A satellite antenna stands on top of each of a survey boat's two masts. This part joins antenna and mast, and its length enters the survey's offsets, so it must not work loose or bend.

Datum: the floor of the socket on the mast.
- Socket: 20.1 mm bore, 16 mm deep. An M8 screw comes up through the floor and stands 14 mm proud.
- Antenna: 0.4 kg, 170 mm across, 62 mm high, with a 5/8-11 UNC threaded hole 20 mm deep.
- Its underside must lie at least 75 mm above the floor, for a hand and for the lead that plugs in from below.
- Someone may grab the antenna with 100 N sideways.
- Salt spray and sun; antennas are taken off after each job.
- Two a boat, 240 a year.

Frequent screwing on and off would wear an aluminium thread, so I turn the post from bright 316 bar and leave it unpainted.

A 20 mm bar fits the socket as bought and leaves a 2 mm shoulder round the 15.9 mm stud for the antenna to seat on. It is 85 mm long to that shoulder. A grab at the antenna's middle acts 100 mm above the socket's rim: 10 N m over 785 mm³ is 13 MPa.

The stud is 18 mm long, so it stops 2 mm short of the hole's end and the shoulder does the clamping. A relief of 12.6 mm at its root lets the thread run out. There the moment is at most 3.1 N m, or 16 MPa.

The foot has an M8 thread 18 mm deep, 4 mm more than the screw needs, so the screw always pulls the post down onto the floor.

The model, in CadQuery:

```python
"""Antenna post."""

import cadquery as cq

POST_D, POST_L = 20, 85
STUD_D = 15.875
STUD_L = 18

POST_PROFILE = [
    (POST_D / 2 - 1, 0),
    (POST_D / 2, 1),
    (POST_D / 2, POST_L),
    (6.3, POST_L),
    (6.3, POST_L + 4),
    (STUD_D / 2, POST_L + 4),
    (STUD_D / 2, POST_L + STUD_L - 1.6),
    (STUD_D / 2 - 1.6, POST_L + STUD_L),
]
POST_TAP = 18

post = (
    cq.Workplane("XZ")
    .polyline([(0, 0), *POST_PROFILE, (0, POST_L + STUD_L)])
    .close()
    .revolve(360, (0, 0, 0), (0, 1, 0))
    .cut(cq.Workplane("XY").circle(8 / 2).extrude(POST_TAP))  # M8
    .cut(cq.Workplane("XY").circle(6.8 / 2).extrude(POST_TAP + 5))
)

result = post
```
